Heated barrel for a handheld rubber extruder: 1,200 a year, 0.8 kg at most. Lengths run from its rear face, angles from the left over the top, seen from behind.

A 20.06 mm steel liner is shrunk through its 126 mm length. Rope drops in at 40 mm from a 24 × 8 mm throat, whose 16 mm wide foot slides on from the front, 23.5 mm above the axis.

An insulating ring behind and a cap in front are held by M5 screws at radius 18.75 mm, 2 kN per end: rear 10, 130, 250°; front 30, 150, 270°. A handle's M8 stud with 17 mm collar seats at 111 mm, 180°, taking 150 N.

Heater (8 × 125 mm), bulb (6 × 90) and fuse (6 × 22) enter from behind at 219, 187 and 158°.

It reaches 120 °C. The rear 6.5 mm lies in a 50 mm housing bore.

One heater beside the bore has to warm the whole barrel within 0.8 kg. I turn it from 50 mm bar in 6061-T6 aluminium, which spreads heat well. Its 187 cm³ weigh 0.5 kg; steel would weigh 1.5 kg.

The 20 mm bore grips the liner by 0.06 mm. At 120 °C aluminium outgrows steel by 20 mm × 100 K × 11.5 × 10⁻⁶/K = 0.023 mm, so the grip stays.

Heater, bulb and fuse lie 17.5 mm from the axis, which leaves 3.5 mm of metal between heater and bore. The heater's hole goes right through, so a dead one can be knocked out.

The feed slot is 25 × 9 mm, wider than the throat, so no ledge catches the rope. A flat 23.2 mm above the axis runs to the front and lets the foot slide on.

The tail is 47 mm across, for 1.5 mm of air to the housing. A spot face at radius 23 mm seats the whole handle collar and leaves 13 mm of thread.

The part in OpenSCAD (millimetres):

```openscad
// Barrel.

$fn = 96;

CAP_X = 375;
FEED_X = 289;
HANDLE_X = 360;
BARREL_X = 249;
SCREW_D = 5;  // M5
TAP_DRILL = 4.2;
PITCH = 0.8;
SCREW_R = 18.75;
BARREL_SCREW_ANGLES = [10, 130, 250];
BARREL_L = CAP_X - BARREL_X;
BARREL_D = 50;  // 2.3 mm of air parts it from the sheet guard round it, 54.6 mm inside
TAIL_D = 47;
TAIL_L = 11;
FEED_L = 25;
FEED_W = 9;
FEED_FLAT_Z = 23.2;  // the mouth slides on over the flat
FEED_FLAT_X = 280;
CAP_SCREW_ANGLES = [30, 150, 270];
BARREL_THREAD_L = 14;
WELL_R = 17.5;  // circle of heater, bulb and fuse
HEATER_D = 8;
HEATER_ANGLE = 219;
BULB_D = 6;
BULB_L = 90;
BULB_ANGLE = 187;
FUSE_D = 6;
FUSE_L = 22;
FUSE_ANGLE = 158;
WELL_SPARE = 1;
HANDLE_Y = -23;  // spot face
HANDLE_SEAT_D = 19.05;
LINER_D = 20;
eps = 0.01;

// diameter, depth, angle; the heater's well goes through
WELLS = [
    [HEATER_D, BARREL_L + eps, HEATER_ANGLE],
    [BULB_D + 0.1, BULB_L + WELL_SPARE, BULB_ANGLE],
    [FUSE_D + 0.1, FUSE_L + WELL_SPARE, FUSE_ANGLE]
];

// A place on a cylinder about the x axis, with its z pointing outward.
module radial(x, radius, angle) {
    rotate([angle - 90, 0, 0]) translate([x, 0, radius]) children();
}

// A place on an end face, at an angle about the x axis.
module on_end(x, radius, angle, turn) {
    translate([x, radius * cos(angle), radius * sin(angle)])
        rotate([0, turn, 0]) children();
}

// A blind hole down from z = 0, with the drill's point.
module drilled(d, depth) {
    rotate_extrude()
        polygon([[0, 0], [0, -depth - 0.3 * d], [d / 2, -depth], [d / 2, 0]]);
}

// A blind thread down from z = 0, drilled three pitches deeper.
module tapped(d, depth) {
    drilled(TAP_DRILL, depth + 3 * PITCH);
    translate([0, 0, -depth]) cylinder(d = d, h = depth + eps);
}

// A slot along x, between the centres of its ends.
module slot(x1, x2, width, height) {
    linear_extrude(height) hull()
        for (x = [x1, x2]) translate([x, 0]) circle(d = width);
}

module body() {
    rotate([0, 90, 0]) rotate_extrude($fn = 192)
        polygon([
            [LINER_D / 2, 0],
            [LINER_D / 2, BARREL_L - 0.5],
            [LINER_D / 2 + 0.5, BARREL_L],
            [BARREL_D / 2 - 0.5, BARREL_L],
            [BARREL_D / 2, BARREL_L - 0.5],
            [BARREL_D / 2, TAIL_L + (BARREL_D - TAIL_D) / 2],
            [TAIL_D / 2, TAIL_L],
            [TAIL_D / 2, 0]
        ]);
}

difference() {
    body();

    // flat for the mouth
    translate([0, 0, FEED_FLAT_Z])
        slot(FEED_FLAT_X - BARREL_X, CAP_X - BARREL_X, HANDLE_SEAT_D, BARREL_D);

    // feed slot
    translate([FEED_X - BARREL_X, 0, 0])
        slot(-(FEED_L - FEED_W) / 2, (FEED_L - FEED_W) / 2, FEED_W, BARREL_D);

    radial(HANDLE_X - BARREL_X, -HANDLE_Y, 180) {
        cylinder(d = HANDLE_SEAT_D, h = 5);
        translate([0, 0, HANDLE_Y]) cylinder(d = 8, h = -HANDLE_Y + eps);  // M8
    }

    for (a = BARREL_SCREW_ANGLES)
        on_end(0, SCREW_R, a, -90) tapped(SCREW_D, BARREL_THREAD_L);
    for (a = CAP_SCREW_ANGLES)
        on_end(BARREL_L, SCREW_R, a, 90) tapped(SCREW_D, BARREL_THREAD_L);

    for (w = WELLS)
        on_end(0, WELL_R, w[2], -90)
            translate([0, 0, -w[1]]) cylinder(d = w[0], h = w[1] + eps);
}
```
